Wanted: the outer half of a two-ring track sprocket for a teaching robot, 6,000 a year. Distances run inward from the track's outer edge. Its teeth push on round link knuckles of 3.2, hinged 7.6 apart, 20 to a turn; the links' webs begin at 3.1. A second toothed ring, 2.2 thick, has its outer face at 27.95, and a hub lies behind it. Both have a square socket, 6.96 at that face with 1.2 corners, narrowing by 0.6 degrees a side and 11.85 deep in all. A 2.2 x 22 tapping screw, put in from outside, must reach a motor shaft whose tip is at 41.4, and hold all the parts without play. The drive gives 0.05 N m.

The ring sits at the track's edge while its drive is 28 mm further in, so I join them with a tube and mould the whole in ABS, drawn along the axis.

The toothed ring is 2.2 thick and starts 0.3 inside the edge, so it ends at 2.5, clear of the webs. Ten spokes, 2 mm wide, curve from the rim down to a nave sunk by 4.

From the nave an 11 mm well with 1.8 walls runs inward, wide enough for a driver. The screw's head lies on its floor at 26.15, and 22 mm of screw then puts almost 7 in the motor shaft.

The tube ends in a square spigot, 7 mm at the root and 11.55 long, with the sockets' taper. It is 0.04 over their size, so the screw wedges it tight in ring and hub and sets the two rings' teeth in line. It stops 0.3 short of the socket's floor, so nothing bottoms first.

The model, in FreeCAD:

```python
"""Outer sprocket. z runs along the axis and points outboard; z = 0 is the toothed ring's outer face, 0.3 inside the track's outer edge."""

import math
import FreeCAD as App
import Part
from FreeCAD import Vector

link_pitch = 7.6  # from pin to pin, under pull
knuckle_d = 3.2
window_at = 29.05
track_edge = 82.2
draft = 0.6
wall, root_r = 1.8, 0.6
sprocket_teeth, tooth_tip_r, tooth_tip_width, tooth_thick = 20, 26.3, 1.4, 2.2
tooth_inset = 0.3
tooth_taper, tooth_lead = 2.6, 0.7  # a flank that faces a link's web falls back so far toward the tip, and steers a link in that arrives 1 aside
rim_bore, rim_depth = 37.2, 6.5
spoke_count, spoke_width = 10, 2
nave_d, nave_sunk, nave_bore = 21, 4, 11
stud_d, stud_height, stud_r = 1.3, 0.4, 21.5
ring_gap = window_at - tooth_thick / 2 - tooth_inset
spigot_side, spigot_round, spigot_end_gap = 7, 1.2, 0.3
lead_in = 0.4
hub_gap = 0.7
hub_floor, hub_hole = 1.6, 2.4
gearbox_x = 22.5
gearbox_width = 18.6
shaft_end = 18.3
lean = math.tan(math.radians(draft))
tooth_angle = 360 / sprocket_teeth
pitch_r = link_pitch / 2 / math.sin(math.radians(tooth_angle / 2))
gearbox_face = gearbox_x + gearbox_width / 2
inner_ring_x = track_edge - window_at - tooth_thick / 2
hub_length = inner_ring_x - gearbox_face - hub_gap
hub_socket = gearbox_x + shaft_end - gearbox_face - hub_gap
spigot_room = tooth_thick + hub_length - hub_socket - hub_floor
spigot_length = spigot_room - spigot_end_gap
ORIGIN, Z = Vector(0, 0, 0), Vector(0, 0, 1)


def turned(*points):
    """The solid that is revolved about z, from (radius, z) corners."""
    corners = [Vector(r, 0, z) for r, z in points]
    return Part.Face(Part.makePolygon(corners + corners[:1])).revolve(ORIGIN, Z, 360)


def polar(shape, count, start=0):
    """Copies of a shape, evenly spaced about z."""
    return [shape.rotated(ORIGIN, Z, start + i * 360 / count) for i in range(count)]


def toothed_ring():
    """A sprocket ring, with a seat for a knuckle between each two teeth."""
    seat_r = knuckle_d / 2 + 0.15
    bottom = Vector(0, 0, -tooth_thick)
    corners = [Vector(x, y, -tooth_thick) for x, y in (
        (pitch_r - 2.3, -3.2), (tooth_tip_r, -tooth_tip_width / 2), (tooth_tip_r, tooth_tip_width / 2), (pitch_r - 2.3, 3.2))]
    tooth = Part.Face(Part.makePolygon(corners + corners[:1])).extrude(Vector(0, 0, tooth_thick))
    tip_edges = [e for e in tooth.Edges if e.BoundBox.XMin > tooth_tip_r - 0.01 and e.BoundBox.ZLength > tooth_thick / 2]
    tooth = tooth.makeFillet(0.7, tip_edges)
    ring = Part.makeCylinder(pitch_r - seat_r + 0.5, tooth_thick, bottom)
    ring = ring.multiFuse(polar(tooth, sprocket_teeth)).removeSplitter()
    seat = Part.makeCylinder(seat_r, tooth_thick, Vector(pitch_r, 0, -tooth_thick))
    return ring.cut(polar(seat, sprocket_teeth, tooth_angle / 2))


def tooth_flank(z, way):
    """What is turned off the teeth's face at z, which looks that way along the axis."""
    flank = turned((tooth_tip_r - tooth_taper, z), (tooth_tip_r + tooth_taper, z), (tooth_tip_r + tooth_taper, z - 2 * way * tooth_lead))
    return flank.rotated(ORIGIN, Z, tooth_angle / 2)  # its seam lies between two teeth


def rounded_square(side, radius, z):
    """The outline of a square with round corners at the height z."""
    c = side / 2 - radius
    arcs = [Part.makeCircle(radius, Vector(x, y, z), Z, angle, angle + 90)
            for x, y, angle in ((c, c, 0), (-c, c, 90), (-c, -c, 180), (c, -c, 270))]
    edges = []
    for arc, following in zip(arcs, arcs[1:] + arcs[:1]):
        edges += [arc, Part.makeLine(arc.Vertexes[-1].Point, following.Vertexes[0].Point)]
    return Part.Wire(edges)


def square_taper(top, start, end, less=0.0):
    """The sprocket's square spigot with its root at the height top, from start to end under the root, and thinner by less."""
    sections = []
    for depth in (start, end):
        thinner = less + 2 * depth * lean
        sections.append(rounded_square(spigot_side - thinner, spigot_round - thinner / 2, top - depth))
    return Part.makeLoft(sections, True)


rim_r, nave_r, bore_r = rim_bore / 2, nave_d / 2, nave_bore / 2
narrow = (ring_gap - rim_depth) * lean
end = -ring_gap - spigot_length
well_floor = wall - ring_gap

# spoke, with 3 degrees of draft on its sides
half, half_top = spoke_width / 2, spoke_width / 2 - rim_depth * math.tan(math.radians(3))
corners = [Vector(nave_r - 1, y, z) for y, z in ((-half, -rim_depth), (half, -rim_depth), (half_top, 0), (-half_top, 0))]
spoke = Part.Face(Part.makePolygon(corners + corners[:1])).extrude(Vector(rim_r - nave_r + 2, 0, 0))
# the spoke's back curves up from the sunken nave to the rim
back_start = Vector(nave_r - 1, -spoke_width, -nave_sunk - 0.5)
back_end = Vector(rim_r + 1, -spoke_width, -0.2)
back = Part.Arc(back_start, Vector(nave_r + 4, -spoke_width, -nave_sunk + 1), back_end).toShape()
above = Part.makePolygon([back_end, Vector(rim_r + 1, -spoke_width, 1), Vector(nave_r - 1, -spoke_width, 1), back_start])
spoke = spoke.cut(Part.Face(Part.Wire([back] + above.Edges)).extrude(Vector(0, 2 * spoke_width, 0)))

ring = toothed_ring().cut(tooth_flank(-tooth_thick, -1))
ring = ring.cut(Part.makeCylinder((rim_bore + wall) / 2, tooth_thick, Vector(0, 0, -tooth_thick)))
rim = turned((rim_r, stud_height), (rim_r - 0.2, -rim_depth), (rim_r + wall - 0.3, -rim_depth), (rim_r + wall - 0.1, -tooth_thick),
             (rim_r + wall - 0.1, 0), (rim_r + wall - 0.4, stud_height))
stud = Part.makeCylinder(stud_d / 2, stud_height, Vector(stud_r, 0, 0))

nave = turned((bore_r + 0.4, -nave_sunk), (nave_r - 0.4, -nave_sunk), (nave_r, -nave_sunk - 0.4), (nave_r + 0.1, -rim_depth), (bore_r + wall, -rim_depth),
              (bore_r + wall - narrow, -ring_gap), (0, -ring_gap), (0, well_floor), (bore_r - narrow, well_floor), (bore_r, -nave_sunk - 0.4))
nave = nave.makeFillet(root_r, [e for e in nave.Edges if isinstance(e.Curve, Part.Circle) and abs(e.CenterOfMass.z - well_floor) < 0.01])

spigot = square_taper(-ring_gap, 0, spigot_length)  # the screw draws it tight into the inner ring and the hub, which it clocks and drives without play
spigot = spigot.makeChamfer(lead_in, [e for e in spigot.Edges if e.CenterOfMass.z < end + 0.01])

sprocket = ring.multiFuse([rim, nave, spigot] + polar(stud, sprocket_teeth) + polar(spoke, spoke_count)).removeSplitter()
# the screw's head lies on the floor of the well
sprocket = sprocket.cut(Part.makeCone(hub_hole / 2 + (spigot_length + wall) * lean, hub_hole / 2, spigot_length + wall, Vector(0, 0, end)))
floor_edges = [e for e in sprocket.Edges if abs(e.CenterOfMass.z - well_floor) < 0.01]
sprocket = sprocket.makeChamfer(0.3, [min(floor_edges, key=lambda e: e.Length)])

result = sprocket
Part.show(result)
```
